Fitters reach a cable clip inside a robot's hollow iron arm through an opening, which needs a removable cover.

- Opening: 126 x 90 mm, corners 16 mm in radius, centred in the flat top of a raised frame of 170 x 130 mm with 12 mm corners, whose edge stands at least 4 mm proud of the arm.
- The designer of the arm will tap M6 holes, 12 mm deep, anywhere on the land round the opening, to suit the cover.
- The cover keeps hands and flakes of scale off the cables. It need not be dust-tight.
- Someone may lean on it during service: 300 N.
- It is handled without gloves, and taken off rarely.
- Up to 45 °C. Quantity: 1,500 a year.

With no seal to press and little load, a flat plate is enough. It is laser-cut from 3 mm S235 with its holes, tumbled to take off sharp edges, and painted.

At 170 x 130 mm, with 12 mm corners, it covers the frame right to its edge. Nothing stands round it, so a rough cast edge does no harm, and the tip of a screwdriver gets at the joint from the side. It rests on the land by 22 mm at the ends and 20 mm along the sides.

Four M6 screws at (±74, ±54) stand near the middle of that land, 11 mm from the cover's edges.

Leaned on, the plate can be taken as a strip over the 90 mm span: 300 x 90 / 4 over 126 x 3² / 6 gives 36 MPa. It springs back.

The part in CadQuery (millimetres):

```python
"""Arm hatch."""

import cadquery as cq

HATCH_W = 170
HATCH_H = 130
HATCH_T = 3
SCREW_CLEARANCE = 6.6  # M6

result = (
    cq.Workplane("XY")
    .rect(HATCH_W, HATCH_H)
    .extrude(HATCH_T)
    .edges("|Z")
    .fillet(12)
    # hatch screws
    .faces(">Z")
    .workplane(origin=(0, 0, HATCH_T))
    .rect(2 * 74, 2 * 54, forConstruction=True)
    .vertices()
    .hole(SCREW_CLEARANCE)
)
```
